Fourteen joints of a robot hand each end in a worm drive, and this is the wheel on the joint's shaft: 4,200 a year. The worm is hardened steel with a single right-hand thread, module 0.4 and 4.8 mm pitch diameter. Its axis crosses 6.4 mm from the wheel's. The wheel sits on a 3 mm hexagon shaft between two faces that turn with it, 4 mm apart, and at the tightest in a slot 4.2 mm wide. The slot's corners are rounded, so the teeth must stay clear of them. The worst joint gives 1.04 N m for a third of a second and 0.33 N m for good, in both directions. The drive must lock when the power is off, and should have hardly any play. It is greased for life.

The distance fixes the count: 2 x 6.4 - 4.8 = 8 mm of pitch diameter, or 20 teeth. What remains open is how the teeth bear.

Peak force is 1.04 / 0.004 = 260 N. Over a 4 mm face and two teeth, that gives 260 / (4 x 0.4 x 0.32 x 2) = 254 MPa at the root. Hard-drawn phosphor bronze yields at 450 MPa, slides well on the steel worm and beds in to it, so it needs no hardening.

The flanks are hollowed by up to 0.13 mm to follow the worm, so they touch along a line instead of at a point. The gaps are first gashed straight through to full depth; then a hob of the worm's own size, fed in radially, hollows the flanks. Alone, it would leave the gaps over 0.5 mm too shallow at their ends. The teeth's ends fall back by 0.4 mm toward the tip and clear the slot's corners.

The hexagon hole is 3.03 mm, bedded in retaining compound so that no play is left on the shaft. Lead-ins at both ends help the shaft through.

CAD program (build123d, mm):

```python
"""Worm wheel."""

import math
from build123d import *

PRESSURE = 20
BACKLASH = 0.03
GLUE_GAP = 0.03
EDGE = 0.1
END_WALL = 0.8
SPIGOT_WALL = 0.4
THRUST_T = 1.5
THRUST_BALL = 0.8
SHIM = (3, 6, 0.2)  # DIN 988; chosen for each drive from 0.1 to 0.3, to leave the worm its end play
WHEEL_TEETH = 20
WHEEL_FACE, WHEEL_TAPER = 4, 0.4  # the teeth's ends fall back from root to tip, clear of the slot's corners


class Drive:
    """The sizes of one worm stage. In the drive's own frame the wheel turns about x, and the worm lies along z, `centres` behind it; the gearmotor follows toward -z.
    The wheel below is drawn about z instead, and its worm lies across that.
    throat: how deep the wheel's flanks are hollowed; thrust: the bearings' outside, ball circle and number of balls."""

    def __init__(self, module, worm_d, worm_half, teeth, throat, slot_half, shaft, pilot, thrust, motor_d, nose, rotor_d):
        self.module, self.worm_d, self.worm_half, self.teeth, self.throat = module, worm_d, worm_half, teeth, throat
        self.shaft, self.pilot, self.motor_d, self.nose, self.rotor_d = shaft, pilot, motor_d, nose, rotor_d
        self.thrust_d, self.ball_circle, self.balls = thrust
        self.lead = math.pi * module
        self.helix = math.degrees(math.atan(module / worm_d))
        self.centres = (worm_d + module * teeth) / 2
        self.chamber_d = worm_d + 2 * module + 0.7
        self.hub_d = worm_d - 2.5 * module - 0.1
        self.spigot_d = pilot + 2 * SPIGOT_WALL
        self.guide_d = self.ball_circle - THRUST_BALL - 2 * EDGE
        self.seat = worm_half + THRUST_T  # floor of the worm's chamber; the shim lies as far on the other side
        self.end = self.seat + END_WALL
        self.front = -self.seat - SHIM[2] - nose  # the gearmotor's face
        self.slot_half = slot_half
        self.slot_floor = module * (teeth / 2 + 1) + 0.2
        self.guard_r = self.slot_floor + 0.1


SMALL = Drive(module=0.4, worm_d=4.8, worm_half=2.3, teeth=WHEEL_TEETH, throat=0.13, slot_half=2.1, shaft=2.5, pilot=2, thrust=(5.6, 4.1, 15), motor_d=10, nose=1.4, rotor_d=5.4)
HINGE_FLATS = 3


def cosd(angle):
    return math.cos(math.radians(angle))


def level(z):
    return Plane.XY.offset(z)


def hexagon(flats):
    """One flat faces +x."""
    with BuildSketch() as sketch:
        RegularPolygon(flats / 2, 6, major_radius=False, rotation=30)
    return sketch.sketch


def turned(*outline):
    """A body of revolution about z, from its (radius, z) corners."""
    with BuildPart() as part:
        with BuildSketch(Plane.XZ):
            with BuildLine():
                Polyline(*outline, close=True)
            make_face()
        revolve(axis=Axis.Z)
    return part.part


def mouth(d, at, into):
    """A 90 degree countersink, that wide at `at`."""
    return Plane(at, z_dir=into).location * turned((0, 0), (d / 2, 0), (0, d / 2))


def hex_mouth(flats):
    """Width of the lead-in of a hexagon hole: just over its corners."""
    return round(flats / cosd(30) + 2 * EDGE, 1)


def hex_hole(flats, z0, z1):
    """Takes a hexagon of that size, with a lead-in at both ends."""
    with BuildPart() as part:
        extrude(level(z0) * hexagon(flats + GLUE_GAP), z1 - z0)
        add([mouth(hex_mouth(flats), (0, 0, z), (0, 0, way)) for z, way in ((z0, 1), (z1, -1))])
    return part.part


def teeth_outline(module, teeth, fuller=0):
    """Involute teeth, the first on +x; each flank stands out by `fuller`."""
    pitch = module * teeth / 2
    base, tip, root = pitch * cosd(PRESSURE), pitch + module, pitch - 1.25 * module
    involute = lambda r: math.tan(a := math.acos(min(base / r, 1))) - a
    half = lambda r: (math.pi * module / 2 - BACKLASH + 2 * fuller) / (2 * pitch) + involute(pitch) - involute(r)
    start, edges = max(base, root), []
    for k in range(teeth):
        at = lambda r, hand, step=0: (r * math.cos(a := 2 * math.pi * (k + step) / teeth + hand * half(r)), r * math.sin(a))
        for hand in (-1, 1):
            edges.append(Edge.make_three_point_arc(at(start, hand), at((start + tip) / 2, hand), at(tip, hand)))
            if start > root:
                edges.append(Edge.make_line(at(root, hand), at(start, hand)))
        edges += [Edge.make_line(at(tip, -1), at(tip, 1)), Edge.make_line(at(root, 1), at(root, -1, 1))]
    return Wire(edges)


def throated(drive, teeth, z0, z1, hand=1):
    """Helical teeth whose flanks are hollow round the worm at z = 0, so that it bears along a line; with hand -1, the crowned teeth that mesh with those."""
    r, twist = drive.worm_d / 2, math.degrees(2 * math.tan(math.radians(drive.helix)) / (drive.module * teeth))
    fuller = lambda z: min((math.hypot(r, z) - r) * math.tan(math.radians(PRESSURE)), drive.throat)
    heights = [z0 + k / 2 for k in range(round(2 * (z1 - z0)) + 1)]
    return Solid.make_loft([Pos(0, 0, z) * Rot(0, 0, hand * twist * z) * teeth_outline(drive.module, teeth, hand * fuller(z)) for z in heights])


def wheel_end():
    """(radius, z) of a small wheel's side, from just under the teeth's root to their tip."""
    tip, half = SMALL.module * (SMALL.teeth / 2 + 1), WHEEL_FACE / 2
    return [(tip - 2.5 * SMALL.module, half), (tip, half - WHEEL_TAPER)]


(root, half), (tip, land) = wheel_end()
with BuildPart() as part:
    add(throated(SMALL, SMALL.teeth, -half, half))
    rim = turned((root, half), (2 * tip - root, 2 * land - half), (2 * tip - root, WHEEL_FACE), (root, WHEEL_FACE))
    add([rim, mirror(rim, Plane.XY, mode=Mode.PRIVATE)], mode=Mode.SUBTRACT)
    add(hex_hole(HINGE_FLATS, -half, half), mode=Mode.SUBTRACT)

result = part.part
```
